Second filter of a pool cleaner: holds 70 µm dust at 14 m³/h, and silt while it is lifted out. Datum: inlet centre at pool-floor level, z up, mm; long side along y.

- Cowl: it hangs in an opening of 112.8 × 218.8, top face z 198.3.
- Throat: about 2.5 outside a 30 × 124 rectangle, up to z 61. A seal lip at z 29.6 stands 5.4 outside that rectangle.
- Hull guides: 107 × 213 free at the bottom; floor at z 18.
- Coarse basket inside: underside z 31, sides 95 × 201 growing to 101 × 207. Its funnel leaves 5.6 round the rectangle at z 47. Its skirt stands on the cowl, 116.6 × 222.6 inside, and has an 11 wide gap at the middle of each short end. Its rim above, 120 × 226, begins at z 201.
- Hatch: y ±124.
- Load: 0.1 bar outward when the cloth is blocked.
- Wet fingers, chlorine, sun; 20,000 a year.

I mould an ASA frame over four pieces of 60 µm polyester cloth. The cloth lies in the inner faces, so the flow presses it against the bars. The 48 windows open about 500 cm², and at 14 m³/h the water passes at 0.08 m/s.

The basket tapers by 1° a side, and its rim rests 1.5 mm on the cowl all round. A funnel in the floor finds the throat and meets the seal's lip. Above it a collar rises to z 47, 3 mm over the window sills, so silt stays in when the basket is lifted.

Two ribbed finger tabs reach up on 10 mm arms through the gaps in the coarse basket's skirt.

The blocked cloth sets the bars: 4.4 mm deep and 4 mm wide, but 8 mm for the upright ones on the long sides, which stand every 29 mm. Behind the cloth 3.9 mm remains. Built in at both ends, such an upright only 4 mm wide would see 0.01 × 29.3 × 140² / 12 / 10.1 = 47 MPa, about ASA's yield; 8 mm halves that to 24. The cross bars take a share, and most of it on the short sides, where the bars stand 35 mm apart. On the long sides I don't count on them. This needs a test with a sealed cloth.

The model, in build123d:

```python
"""Fine basket. Its collar rises above the windows' sills, so the silt stays in when it is lifted."""

import math
from build123d import *

SIDES = (-1, 1)
DRAFT = math.tan(math.radians(0.6))  # on the finger tabs
FAR = 300  # beyond every piece
INLET = (30, 124)
BASKET_FLAT, BASKET_WALL, BASKET_DRAFT = (78, 184), 2.2, math.tan(math.radians(1))
FINE = (11.8, 27, 200.8)  # corner radius at the floor, underside, top of the rim
RIM_R = 21
WINDOWS = (44, 184)
MESH = 0.5
BAR, BAR_PROUD, COLUMNS, ROWS = 4, 2.2, (6, 2), 3  # the bars between the windows bear the pump's 0.1 bar on a blinded cloth
LONG_BAR = 8  # width of the long sides' upright bars, which at 4 would reach ASA's yield
EAR_X, EAR_WIDE, EAR_ARM, EAR_TOP = -7, 22, 10, 211.5  # the fine basket's ribbed finger tabs, from its middle
FINE_MOUTH, FINE_COLLAR = ((FINE[1], 6.2), (35, 2.95), (47, 2.8)), ((FINE[1] + 2, 7.7), (36, 4.95), (47, 4.8))
COWL_TOP = FINE[2] - 2.5
UP = (0, 0, 1)


def block(x, y, z):
    return Solid.make_box(x[1] - x[0], y[1] - y[0], z[1] - z[0], Plane((x[0], y[0], z[0])))


def slab(at, size, radius, high, draft=DRAFT, way=UP):
    """A rounded block, of that size at its root, which tapers toward its tip."""
    root, less = Plane(at, x_dir=(1, 0, 0), z_dir=way), draft * high
    with BuildPart() as part:
        for plane, inset in ((root, 0), (root.offset(high), less)):
            with BuildSketch(plane):
                if radius:
                    RectangleRounded(size[0] - 2 * inset, size[1] - 2 * inset, radius - inset)
                else:
                    Rectangle(size[0] - 2 * inset, size[1] - 2 * inset)
        loft(ruled=True)
    return part.part


def along(points, x=(-FAR, FAR)):
    """An outline (y, z), drawn out along x."""
    with BuildPart() as part:
        with BuildSketch(Plane.YZ.offset(x[0])):
            Polygon(*points, align=None)
        extrude(amount=x[1] - x[0], dir=(1, 0, 0))
    return part.part


def round_inlet(levels):
    """A ruled solid round the inlet, through (z, how far outside it)."""
    with BuildPart() as part:
        for z, out in levels:
            with BuildSketch(Plane.XY.offset(z)):
                RectangleRounded(INLET[0] + 2 * out, INLET[1] + 2 * out, 6 + out)
        loft(ruled=True)
    return part.part


def basket_r(basket, z, inset=0):
    return basket[0] + BASKET_DRAFT * (z - basket[1]) - inset


def basket_slab(r, z, high, draft):
    return slab((0, 0, z), [v + 2 * r for v in BASKET_FLAT], r, high, -draft)


def basket_room(basket):
    floor = basket[1] + BASKET_WALL
    return basket_slab(basket_r(basket, floor, BASKET_WALL), floor, basket[2] - floor, BASKET_DRAFT)


def basket_walls():
    """For each wall: its turn about z, the distance of its flat's middle line, its width and its columns of windows."""
    return [(90 * k, BASKET_FLAT[k % 2] / 2, BASKET_FLAT[1 - k % 2], COLUMNS[k % 2]) for k in range(4)]


def wall_place(basket, turn, out, inset=0):
    """The middle of a wall's windows, on its outside or inset within it: x runs along the wall, y up, z outward."""
    z = sum(WINDOWS) / 2
    return Rot(0, 0, turn) * Location(Plane((out + basket_r(basket, z, inset), 0, z), x_dir=(0, 1, 0), z_dir=(1, 0, -BASKET_DRAFT)))


def basket_frame(basket, rim):
    """Its bars stand proud of the wall, and the cloth lies flush in their inner faces."""
    _, low, top = basket
    high, foot, head, pads, windows = WINDOWS[1] - WINDOWS[0], low - sum(WINDOWS) / 2, top - 0.8 - sum(WINDOWS) / 2, [], []
    lead_in = along([(foot + 1, -0.5), (-high / 2 - 1, BAR_PROUD), (head, BAR_PROUD), (head, -0.5)])
    for turn, out, wide, columns in basket_walls():
        place, step, rise = wall_place(basket, turn, out), (wide - 2 * BAR) / columns, (high + BAR) / ROWS
        pads.append(place * (lead_in & slab((0, 0, -0.5), (wide - BAR + 1, FAR), 0, BAR_PROUD + 1, 0.4)))
        upright = LONG_BAR if wide == BASKET_FLAT[1] else BAR
        window = slab((0, 0, -BASKET_WALL - 1), (step - upright - 0.2, rise - BAR - 0.2), 2, BASKET_WALL + BAR_PROUD + 2, -0.03)
        windows += [place * Pos((k + 0.5 - columns / 2) * step, (row + 0.5 - ROWS / 2) * rise, 0) * window for k in range(columns) for row in range(ROWS)]
    with BuildPart() as frame:
        add([basket_slab(basket[0], low, top - low, BASKET_DRAFT), rim, *pads])
        add([basket_room(basket)] + windows, mode=Mode.SUBTRACT)
        add(cloths(basket), mode=Mode.SUBTRACT)
    return frame.part


EAR_Y = BASKET_FLAT[1] / 2 + RIM_R + 1


def basket_ear(side):
    """A ribbed finger tab, on an arm that passes through a gap in the coarse basket's skirt."""
    y = lambda a, b: sorted((side * (EAR_Y + a), side * (EAR_Y + b)))
    high = EAR_TOP - COWL_TOP
    with BuildPart() as ear:
        add([block((-EAR_ARM / 2, EAR_ARM / 2), y(-5, 1.2), (COWL_TOP, FINE[2])), slab((EAR_X, side * (EAR_Y + 1.3), COWL_TOP), (EAR_WIDE + 2, 2.6), 0, high)])
        add([block((EAR_X + 3.4 * k - 0.8, EAR_X + 3.4 * k + 0.8), y(2, 3.6), (COWL_TOP + 3, EAR_TOP - 1)) for k in range(-3, 4)])
        add(block((EAR_X - EAR_WIDE / 2, EAR_X + EAR_WIDE / 2), y(2, 4.2), (EAR_TOP - 1.8, EAR_TOP)))
    return ear.part


def mesh_size(wall):
    return wall - 2, WINDOWS[1] - WINDOWS[0] + 8


def mesh(wall):
    with BuildPart() as cloth:
        with BuildSketch():
            RectangleRounded(*mesh_size(wall), 2)
        extrude(amount=MESH)
    return cloth.part


def mesh_places(basket, long):
    """In the walls' inner faces, so that the flow presses the cloth against the bars."""
    return [wall_place(basket, turn, out, BASKET_WALL) for turn, out, wide, _ in basket_walls() if (wide == BASKET_FLAT[1]) == long]


def cloths(basket):
    """The four cloths as they stand in the mould."""
    return [place * mesh(BASKET_FLAT[long]) for long in (True, False) for place in mesh_places(basket, long)]


with BuildPart() as basket:
    add(basket_frame(FINE, basket_slab(RIM_R - 2.1, COWL_TOP, 2.5, 0)))
    add([round_inlet(FINE_COLLAR)] + [basket_ear(s) for s in SIDES])
    add(round_inlet(FINE_MOUTH), mode=Mode.SUBTRACT)

result = basket.part
```
